A robot's eyes light up from behind, and each needs a dark front that hides the lamps when they are off. The lens sits in an oval pocket in a surrounding ring, about 18.0 × 23.7 mm, centred 23.5 mm to the side of the head's middle. The pocket's flanks open outward by 1 degree at the sides and 4 degrees above and below. Its ledge, about 1.5 mm wide, lies on a sphere of 47.3 mm radius round the head's middle, and the ring's front on one of 49.1 mm. The right eye's pocket is the left one turned half round. Expect a pupil's thumb at 50 N. Volume: 40,000 a year.

It must pass light, hide what is behind it and stand a thumb, so it is smoked polycarbonate, which is tough and can be moulded with a polished face.

Both faces are spheres round the head's middle. The back has the ledge's 47.3 mm radius and so bears all round; 50 N on about 90 mm² of ledge is 0.6 MPa. The front has 48.8 mm, which gives an even 1.5 mm wall and keeps the face 0.3 mm below the ring, out of the way of scratches.

The edge follows the pocket's flanks with 0.1 mm of play for glue. The same taper is the draft for a two-plate mould. The right eye's pocket is the left one turned half round, so one lens fits both eyes.

The model, in FreeCAD:

```python
"""Eye lens."""

import math

import FreeCAD as App
import Part
from FreeCAD import Vector

DRAFT = 1
HEAD_R = 48.5
EYE_X = 23.5
EYE_TILT = 3
LENS = (8.8, 11.6)
LENS_BACK = HEAD_R - 1.2


def tan(degrees):
    return math.tan(math.radians(degrees))


def ball(r):
    """A sphere round the head's middle, with its poles on the x axis."""
    return Part.makeSphere(r).rotated(Vector(0, 0, 0), Vector(0, 1, 0), 90)


def eye_plug(size, flare=0.0):
    """An oval bar through the left eye; its flanks open toward the front by the flare, and above and below by EYE_TILT more."""
    rise = flare + math.copysign(EYE_TILT, flare)
    ovals = []
    for z in (20, 52):
        rx = size[0] + (z - 35) * tan(flare)
        ry = size[1] + (z - 39) * tan(rise)
        oval = Part.Ellipse(Vector(EYE_X, ry, z), Vector(EYE_X - rx, 0, z), Vector(EYE_X, 0, z))
        ovals.append(Part.Wire(oval.toShape()))
    return Part.makeLoft(ovals, True, True)


lens = ball(HEAD_R + 0.3).cut(ball(LENS_BACK))
lens = lens.common(eye_plug(LENS, DRAFT))

result = lens
Part.show(result)
```
